- Fixes a short upright leg to a slotted table; three legs carry a lid feeder.
- Datum: the leg's axis on the table's surface.
- The leg is a 30 mm square profile with an M8 thread up its axis. Each side has a slot 8.2 mm wide at the mouth and 9 mm deep. The leg's end must be 8 mm above the table.
- The table's T-slots (M5 nuts) run left to right, 21.5 mm in front of the axis and 21.5 mm behind it.
- The leg must not turn on its screw.
- Worst load: 74 N level, 144 mm above the table, front to back, on one leg alone.
- Room: 39 mm from the axis each way.
- 90 a year, dry classroom.

The leg stands between two table slots, so the plate has to bridge them. It measures 70 x 60 mm and is 8 mm thick, as the leg's height demands.

Two M5 screws hold it, one in each slot, at opposite corners 25 mm to either side of the axis. The worst load is 74 x 144 = 10.7 N m. The plate tips about its edge, 51.5 mm from the far screw, which then carries about 200 N. Two screws are enough.

The M8 screw comes from below. Its head is sunk 4.5 mm deep, so the plate lies flat on the table. An 8 mm dowel is pressed into a reamed hole 14 mm from the axis; it stands in the mouth of the leg's slot and stops the leg turning.

Countersink and reamed hole need a machine tool, so the plate is milled complete from 6061.

CAD program (CadQuery, mm):

```python
"""Foot plate."""

import cadquery as cq

CLEAR = {3: 3.4, 4: 4.5, 5: 5.5, 6: 6.6, 8: 9}
SINK = {3: 6.72, 4: 8.96, 5: 11.2, 8: 17.92}  # heads of ISO 10642
SLOT_PITCH = 43
FOOT_T = 8
FEEDER_FOOT = (-35, 35, -30, 30)
FEEDER_FOOT_HOLES = [(-25, -SLOT_PITCH / 2), (25, SLOT_PITCH / 2)]
FOOT_PIN_D, FOOT_PIN_AT = 8, (0, 14, 0)  # a dowel stands in the post's slot, so that the post cannot turn
LEAD_IN = 0.4

x0, x1, y0, y1 = FEEDER_FOOT

plate = (
    cq.Workplane("XY")
    .box(x1 - x0, y1 - y0, FOOT_T, centered=False)
    .translate((x0, y0, 0))
    .edges("|Z")
    .fillet(4)
)
plate = plate.faces(">Z").workplane(origin=(0, 0, FOOT_T)).pushPoints(FEEDER_FOOT_HOLES).hole(CLEAR[5])
plate = plate.faces("<Z").workplane(origin=(0, 0, 0)).cskHole(CLEAR[8], SINK[8], 90)
plate = (
    plate.faces(">Z")
    .workplane(origin=(0, 0, FOOT_T))
    .pushPoints([FOOT_PIN_AT])
    .cskHole(FOOT_PIN_D, FOOT_PIN_D + 2 * LEAD_IN, 90)
)

result = plate
```
